- Spacer on a robot's wrist shafts: passes an end screw's force from a pulley, gear or reducer input to a bearing's inner ring.
- Shaft: Ø10.01, ground.
- Axial gap to fill: 5 mm, between the inner ring (Ø10 to about Ø13.8) and the hub.
- At some places a 14 × 21 × 3 lip seal runs on it; at others it turns inside a bore circlip (DIN 472, 22 × 1) whose lugs reach in from Ø18.5 to about Ø14.6.
- Clamping force: about 4 kN from an M4 button-head screw. Speed up to 5,200 rpm.
- Grease on one side, a dry belt chamber on the other.
- One piece must serve all six places in an arm: 1,800 a year.

The seal sets the outside at Ø14, which also matches the inner ring's shoulder and clears the circlip's lugs by (14.6 − 14) / 2 = 0.3 mm. The bore is Ø10.02, 0.01 mm over the shaft, so the sleeve slides on by hand and still runs true. The wall is 2 mm and the length 5 mm.

Both ends have 0.3 mm chamfers inside and out. The remaining end face is about 52 mm², so clamping presses with 4,000 / 52 = 77 MPa, easy for hardened steel.

The lip rubs at π × 0.014 × 5,200 / 60 = 3.8 m/s and would groove a soft shaft. Hardened 100Cr6 resists that, and a worn sleeve can be replaced without the shaft.

It is turned from bar, hardened and ground in the bore. The outside is plunge-ground, because a spiral grinding mark would pump grease past the lip.

The part in build123d (millimetres):

```python
"""Shaft sleeve."""

from functools import cache
from build123d import *

ORIGIN = Location()
LEAD_IN = 0.5
TIGHT = 0.02


def machine(*features):
    for feature in features:
        feature.cut()


def outline(points):
    """A polygon of (u, v) or (u, v, corner radius)."""
    flat = [p[:2] for p in points]
    clockwise = sum(a[0] * b[1] - b[0] * a[1] for a, b in zip(flat, flat[1:] + flat[:1])) < 0
    with BuildSketch() as sketch:
        Polygon(*(flat[::-1] if clockwise else flat), align=None)
        for u, v, *r in points:
            if r and r[0]:
                fillet(sketch.vertices().sort_by_distance((u, v, 0))[0], r[0])
    return sketch.sketch


def turn(profile, at=ORIGIN, mode=Mode.ADD):
    """Revolves a closed profile of (radius, z) or (radius, z, corner radius) about the Z of at."""
    plane = Plane(at)
    revolve(at * (Plane.XZ.location * outline(profile).face()), Axis(plane.origin, plane.z_dir), mode=mode)


def broken(profile, size=LEAD_IN):
    """A turned profile with every square outside corner chamfered."""
    count, points = len(profile), []
    area = sum(a[0] * b[1] - b[0] * a[1] for a, b in zip(profile, profile[1:] + profile[:1]))
    for k, p in enumerate(profile):
        back, on = Vector(profile[k - 1]) - Vector(p), Vector(profile[(k + 1) % count]) - Vector(p)
        square = abs(back.normalized().dot(on.normalized())) < 1e-6 and on.cross(back).Z * area > 0
        if square and p[0] > 0 and min(back.length, on.length) > 1.6:
            points += [(p[0] + size * w.normalized().X, p[1] + size * w.normalized().Y) for w in (back, on)]
        else:
            points.append(p)
    return points


def tube(inner, outer, z0, z1):
    return [(inner / 2, z0), (outer / 2, z0), (outer / 2, z1), (inner / 2, z1)]


WRIST_SHAFT = 10


def spun(profile, *features):
    with BuildPart() as part:
        turn(profile)
        machine(*features)
    return part.part


SLEEVE = WRIST_SHAFT, 14, 5  # between a bearing's inner ring and a pulley, mitre gear or wave generator; it runs inside a circlip's lugs
SHAFT_SLEEVE = broken(tube(SLEEVE[0] + TIGHT, SLEEVE[1], 0, SLEEVE[2]), 0.3)


@cache
def make_shaft_sleeve():
    return spun(SHAFT_SLEEVE)


result = make_shaft_sleeve()
```
